In a motor's holding brake this piece slides 0.25 mm along the shaft: springs push it against a friction lining, and a ring magnet pulls it back. Six springs, on a 64 mm radius from the shaft's axis, give 1,400 N in all. The lining covers diameters 81 to 117 mm, and friction puts about 24 N m on the piece. The magnet's poles span radii of 27 to 43 mm and 57 to 71 mm. Three fixed posts of 9.8 mm diameter, 120° apart on the same 64 mm radius, guide it and stop it turning. A toothed hub 67 mm across reaches into the middle from one side, and the cavity is 154 mm wide. Its thickness counts directly in the 0.25 mm gap. Yearly need: 6,000.

It must carry flux, so it is mild steel S235: a plain ring blanked from 6 mm plate. Both faces are then ground to 5.8 mm, because any error in thickness or flatness comes straight off a 0.25 mm gap.

The outside is 142 mm, which covers the magnet's outer pole fully. The bore is 69 mm: 1 mm clear of the hub all round, and still over the inner pole from 34.5 to 43 mm. Between the poles the flux has 2π × 43 × 5.8 = 1,570 mm² to cross.

Three reamed 10 mm holes slide on the posts with 0.2 mm of play. The 24 N m loads each post with 24 / 0.064 / 3 = 125 N, about 2 MPa on the hole's wall, so no bushes are needed. The springs press on the flat face.

CAD program (build123d, mm):

```python
"""Armature."""

from build123d import *

BRAKE_D = 142
BRAKE_CIRCLE_R = 64
POST_ANGLE = 45
ARMATURE_T = 5.8
ARMATURE_BORE = 69
POST_D = 10
outer = BRAKE_D
bore = ARMATURE_BORE
thickness = ARMATURE_T
hole = POST_D
circle_r = BRAKE_CIRCLE_R
count = 3
first = POST_ANGLE

with BuildPart() as part:
    with BuildSketch():
        Circle(outer / 2)
        Circle(bore / 2, mode=Mode.SUBTRACT)
        if count:
            with PolarLocations(circle_r, count, first):
                Circle(hole / 2, mode=Mode.SUBTRACT)
    extrude(amount=thickness)

result = part.part
```
